This piece joins the right legs of a toy robot to its gearbox and carries one end of the crank axle. Datum: output shaft axis; sizes are (backward, up) in mm, depth outward from the gearbox wall.

- Wall: down to −12.5; seats 5.1 across, 1.2 deep at (±15, −5), each with a 3 mm pin through.
- Crank axle (1.4, −23.5): a 5.5 mm nose reaches depth 1.8 and must rest there until its 4 mm journal comes from outside. The crank turns at depth 7.
- Cross rod: 3 mm peg at (−16, −23.7).
- Two legs, 13.4 wide, centred at −12.8 and 17.7, tops at −19.7, inner faces at depth 2. Their 3 mm pins: (−9.6, −23.7), (14.5, −23.7), (20.9, −42.4).
- Idler axle: a like nose at (14.5, −37.2), also to depth 1.8, borne by the rear leg. It comes up from below, 0.8 mm further back, and the rail must clear it.
- Below the wall, 5 mm is free inward, but for the axles and the rod.

Loads: 3 N at the axle, 50 N pushes in assembly. 200,000 a year.

One flat piece can carry every hole, so their spacing comes from one mould. It is injection moulded in ABS, parted at the face on which the legs lie.

- **Legs:** they lie on a 2 mm sheet. Above their tops the rail steps up to 4 mm, and a band 6 mm high stands between them. Both leave 0.2 mm, so the legs cannot swing far on their pins.
- **Pins:** bosses reach 3.4 mm inward, which gives each leg pin 5.4 mm of hole.
- **Gearbox:** two 5 mm pilots, 1.1 mm high, locate the rail, so the 3 mm pins only hold it on.
- **Crank axle:** a pocket 5.9 mm wide and 2 mm deep cradles the nose. Outside it, a 4.2 mm hole bears the journal over 4.5 mm. The hub ends at 6.8 mm, 0.2 mm short of the crank.
- **Band:** hollowed into ribs to keep the walls thin.

The model, in CadQuery:

```python
"""Right rail: the left one mirrored. x runs backward, y up, and depth toward -z."""

import math
import cadquery as cq


def polar(start, length, angle):
    return (start[0] + length * math.cos(math.radians(angle)), start[1] + length * math.sin(math.radians(angle)))


DRAFT = 0.7
HOLE = 3
PLAY = 0.2
BOSS = 5.6
LEAD_IN = 0.4
GRIP = 2.8
JOURNAL = 4
PILOT_D, PILOT_H = 5, 1.1  # each rail stands on two pilots in its side plate
BOX_Y = 19
LUG_HOLES = [(-15, -5), (15, -5)]
FINE = 0.5
WHEEL_TEETH = 42
CRANK_TEETH = 52
OUTPUT = (0, 0)
COARSE, DISC_TEETH, IDLER_TEETH = 1, 20, 18  # module, then tooth counts
IDLER_SPAN = COARSE * (DISC_TEETH + IDLER_TEETH) / 2
WHEELBASE = 30.5
CRANK = polar(OUTPUT, FINE * (WHEEL_TEETH + CRANK_TEETH) / 2, -86.5)
IDLER = polar(CRANK, IDLER_SPAN, -46.5)
REAR = polar(IDLER, IDLER_SPAN, -90)
FRONT = polar(REAR, WHEELBASE, 180)
RAIL_T, LUG_T, RAIL_BAND, RAIL_HUB, RAIL_BOSS = 2, 4, 6, 6.8, 3.4
LEG_W = 13.4
LEG_PITCH = 6.4
LEG_TOP = 36.5
LEG_MID_ROW = 13.8
LEG_TOP_ROW = 32.5
LEG_Y = [axle[0] + LEG_PITCH / 2 for axle in (FRONT, REAR)]
CROSS_ROD = (FRONT[0], FRONT[1] + LEG_TOP_ROW)
LEG_PINS = [(FRONT[0] + LEG_PITCH, CROSS_ROD[1]), (REAR[0], CROSS_ROD[1])]
TAIL_PIN = (REAR[0] + LEG_PITCH, REAR[1] + LEG_MID_ROW)
SLEEVE_NOSE = 5.4


def outline(points, corner):
    return cq.Sketch().polygon([*points, points[0]]).vertices().fillet(corner)


def oblong(x0, x1, y0, y1, corner):
    return outline([(x0, y0), (x1, y0), (x1, y1), (x0, y1)], corner)


def rise(z0, z1, *sketches):
    """Extrudes sketches from height z0 to z1; the draft narrows them on the way."""
    return cq.Workplane("XY", origin=(0, 0, z0)).placeSketch(*sketches).extrude(z1 - z0, taper=DRAFT)


def cylinders(d, z0, z1, centres):
    return cq.Workplane("XY", origin=(0, 0, z0)).pushPoints(centres).circle(d / 2).extrude(z1 - z0)


def cones(d0, d1, z0, z1, centres):
    """Cones of diameter d0 at height z0 and d1 at height z1."""
    cone = cq.Solid.makeCone(d0 / 2, d1 / 2, abs(z1 - z0), cq.Vector(0, 0, z0), cq.Vector(0, 0, math.copysign(1, z1 - z0)))
    return cq.Workplane(obj=cq.Compound.makeCompound([cone.moved(cq.Location((x, y, 0))) for x, y in centres]))


def drafted(d, z0, z1, centres, draft=DRAFT):
    """Round bosses or pockets, of diameter d at z0 and narrowed by the draft toward z1."""
    return cones(d, d - 2 * abs(z1 - z0) * math.tan(math.radians(draft)), z0, z1, centres)


def lead_in(d, centres, z, way, size=0.3):
    """Chamfers the mouths of holes in a face at height z that looks up (1) or down (-1)."""
    return cones(d, d + 2 * size, z - way * size, z, centres)


def peg(d, z0, z1, centres):
    """A straight peg from its root z0 to its chamfered tip z1."""
    neck = z1 - math.copysign(LEAD_IN, z1 - z0)
    return cylinders(d, z0, neck, centres).union(cones(d, d - 0.6, neck, z1, centres))


def socket(d, mouth, floor, centres, grip=GRIP):
    """A deep hole: drafted from its mouth, straight where it grips."""
    knee = floor - math.copysign(grip, floor - mouth)
    return cylinders(d, knee, floor, centres).union(drafted(d, knee, mouth, centres, -DRAFT))


def make_left_rail():
    """Inner face on z = 0, against the side plate; the legs lie on its thin parts."""
    back = LEG_Y[1] + LEG_W / 2
    gap0, gap1 = LEG_Y[0] + LEG_W / 2 + PLAY, LEG_Y[1] - LEG_W / 2 - PLAY
    ledge, top, bottom = REAR[1] + LEG_TOP + PLAY, -11.5, CROSS_ROD[1] - 4
    lug, lug_top = 3.5, LUG_HOLES[0][1] + 3.5
    (y0, _), (y1, _) = LUG_HOLES
    tail = TAIL_PIN[0] - 2.8
    edge = [(-BOX_Y, bottom), (gap0, bottom), (gap0, CRANK[1] - 7), (gap1, CRANK[1] - 7), (gap1, bottom), (tail, bottom), (tail, TAIL_PIN[1] - 3.5), (back, TAIL_PIN[1] - 3.5),
            (back, top - 2), (y1 + lug, top - 2), (y1 + lug, lug_top), (y1 - lug, lug_top), (y1 - lug, top - 1.5), (6, top), (-3, top), (y0 + lug, top - 2.5),
            (y0 + lug, lug_top), (-BOX_Y, lug_top)]
    shape = outline(edge, 1.2)
    upper = shape.copy().push([(0, ledge / 2)]).rect(60, -ledge, mode="i")
    holes = LUG_HOLES + [CROSS_ROD, (15, -16.4)]
    pins = [*LEG_PINS, TAIL_PIN]
    band = outline([(-9.5, ledge), (gap0, ledge), (gap0, CRANK[1] - 6.7), (gap1, CRANK[1] - 6.7), (gap1, ledge), (back - 0.3, ledge), (back - 0.3, top - 2.3),
                    (y1 - lug, top - 2.3), (6, top - 0.3), (-3, top - 0.3), (-8, top - 2.3)], 1.1)
    return (
        rise(RAIL_T, 0, shape)
        .union(rise(RAIL_T, LUG_T, upper))
        .union(rise(RAIL_T, RAIL_BAND, band))
        .cut(rise(RAIL_BAND, RAIL_T,
                  oblong(18, back - 1.5, ledge + 1.2, top - 3.5, 0.8),
                  oblong(-6.5, 0.9, ledge + 1.2, top - 3.2, 0.8),
                  oblong(2.1, 12, ledge + 1.2, top - 3.2, 0.8)))
        .cut(rise(RAIL_BAND, RAIL_T + 1,
                  oblong(gap0 + 1.2, gap0 + 2.4, CRANK[1] - 5.4, ledge - 0.4, 0.4),
                  oblong(CRANK[0] + 4.3, gap1 - 1.2, CRANK[1] - 5.4, ledge - 0.4, 0.8)))
        .cut(rise(RAIL_BAND, RAIL_T, oblong(gap0 + 3.5, CRANK[0] + 3.2, CRANK[1] - 5.5, CRANK[1] - 4, 0.5)))
        .cut(rise(LUG_T, RAIL_T,
                  oblong(y0 - 2.3, y0 + 3.9, ledge + 1.2, top - 3.6, 0.6),
                  *[oblong(y - 2.3, y + 2.3, top - 1.8, top + 2.6, 0.6) for y in (y0, y1)]))
        .union(drafted(7, RAIL_BAND, RAIL_HUB, [CRANK]))
        .union(drafted(BOSS - 0.2, 0, -RAIL_BOSS, pins))
        .union(peg(PILOT_D, 0, -PILOT_H, LUG_HOLES))
        .cut(cylinders(HOLE, -PILOT_H, LUG_T, holes))
        .cut(socket(HOLE, -RAIL_BOSS, RAIL_T, pins))
        .cut(socket(JOURNAL + PLAY, RAIL_HUB, RAIL_T, [CRANK]))
        .cut(socket(HOLE, RAIL_HUB, RAIL_T, [holes[-1]]))
        .cut(drafted(SLEEVE_NOSE + 0.5, 0, RAIL_T, [CRANK]))  # it cradles the crank axle until the stub comes
        .cut(lead_in(SLEEVE_NOSE + 0.5, [CRANK], 0, -1, LEAD_IN))
        .cut(lead_in(JOURNAL + PLAY, [CRANK], RAIL_HUB, 1))
        .cut(lead_in(HOLE, LUG_HOLES, LUG_T, 1))
        .cut(lead_in(HOLE, pins, RAIL_T, 1))
        .cut(lead_in(HOLE, [CROSS_ROD], 0, -1))
    )


result = make_left_rail().mirror("XY")
```
